The lower ball joint of a table-mounted holding arm needs a smooth cover that hands and drapes can touch. Datum: the ball's centre, measured up the arm.

- It is carried by the ball's steel socket, 58 mm across from -2 to 36 mm and tapering to 50 mm at -12 mm.
- Two set screws, opposite each other at 28 mm, lock the socket. A key must reach them with the cover on.
- From 41 mm up, the arm's 46 mm tube runs inside the cover.
- The arm's next cover starts at 80 mm. It is 54 mm across there, but for a pod on one side.
- Below, the ball's 20 mm neck swings 35° to every side. It carries a 32 mm collar from 58 to 64 mm below the centre. Neither may touch the cover.
- No load but knocks and leaning hands.
- Wiped with disinfectant.
- Make 100 a year; no mould is to be paid for.

Without a mould, a hollow shape like this is best sintered in PA12 and painted. That also allows a closed, rounded form in one piece.

The inside follows the socket. For 25 mm the bore is 58.3 mm, which leaves 0.15 mm all round for adhesive, and elsewhere it is slightly wider so that the cover slides on easily. Sintering holds such a bore only to about 0.3 mm either way, so the gap can close: try each cover on its socket, and sand a tight bore to size before gluing. Outside it is 72 mm across. The wall is about 6.7 mm, enough for knocks without ribs, but thins to about 1.6 mm near the lower mouth.

The lower mouth opens as a cone, 48° off the axis. At full swing the collar's edge comes to 46 mm from the axis, where the cone's line lies at 54 mm, so neck and collar pass clear. Left sharp, the mouth's rim would be an edge of 67°, which can catch gloves and drapes, so it is rounded by 0.5 mm. Two 6.6 mm holes at 28 mm let a key through to the set screws.

The top ends 0.3 mm short of the next cover, with its edge rounded by 7 mm. A shallow groove rings the cover near the top.

The bore is 58.6 mm at the top, since the socket enters there, and the next cover only 54 mm across. Left open, the slot of 2.3 mm between them would lead disinfectant down into a pocket round the tube that no cloth reaches. A ring of closed-cell EPDM foam fills it, 45 mm inside, 60 mm outside and 8 mm high, slipped on the tube against the next cover before the socket is screwed on. Tube and bore leave 6.3 mm for its 7.5 mm, so it is squeezed tight: as the cover comes up, press the ring's lower edge into the bore all round.

The key holes would collect disinfectant too. Once the set screws are tight, a push-in plug of soft silicone closes each hole, and pulls out again for the key. Its stem is 7 mm across and at most 6 mm long, to stay clear of the screw, and its thin head follows the cover's curve.

CAD program (CadQuery, mm):

```python
"""Base bulb."""

import math
import cadquery as cq

SOCKET_R = 29
SOCKET_Z = (-12, 36)
SOCKET_KEY_Z = 28
SHELL_FROM = 80
SEAM_LINE = (0.8, 0.5)


def bulb_room():
    """What the cover leaves free: the cone in which the ball's neck swings, the socket, to which it is bonded, the arm's tube, and the way to the socket's set screws."""
    low, high = SOCKET_Z
    room = (
        cq.Workplane("XZ")
        .polyline([
            (0, -90),
            (112, -90),
            (SOCKET_R - 3.5, low - 0.3),
            (SOCKET_R + 0.3, low + 9.5),
            (SOCKET_R + 0.3, 10),
            (SOCKET_R + 0.15, 11),
            (SOCKET_R + 0.15, high),
            (SOCKET_R + 0.3, high + 1),
            (SOCKET_R + 0.3, SHELL_FROM + 1),
            (0, SHELL_FROM + 1),
        ])
        .close()
        .revolve(360, (0, 0), (0, 1))
    )
    keys = cq.Workplane("XZ", origin=(0, 0, SOCKET_KEY_Z)).circle(6.6 / 2).extrude(60, both=True)
    return room, keys


def seam_line(r, z):
    return cq.Workplane("XY", origin=(0, 0, z)).circle(r + 3).circle(r - SEAM_LINE[1]).extrude(SEAM_LINE[0])


top = SHELL_FROM - 0.3
lean = math.atan2(36 - 27, 12 + 14)  # the lower wall's angle to the axis
back = 60 * math.tan(lean / 2)  # from the corner at (36, 12) to the ends of its rounding

bulb = (
    cq.Workplane("XZ")
    .moveTo(0, -14)
    .lineTo(27, -14)
    .lineTo(36 - back * math.sin(lean), 12 - back * math.cos(lean))
    .tangentArcPoint((36, 12 + back), relative=False)
    .lineTo(36, top - 7)
    .tangentArcPoint((36 - 7, top), relative=False)
    .lineTo(0, top)
    .close()
    .revolve(360, (0, 0), (0, 1))
)
bulb = bulb.cut(seam_line(36, 66))
room, keys = bulb_room()
bulb = bulb.cut(room).cut(keys)  # a foam ring on the arm's tube closes the top, and soft plugs the key holes
bulb = bulb.edges("<Z").fillet(0.5)  # the lower mouth's rim, which hands and drapes touch

result = bulb
```
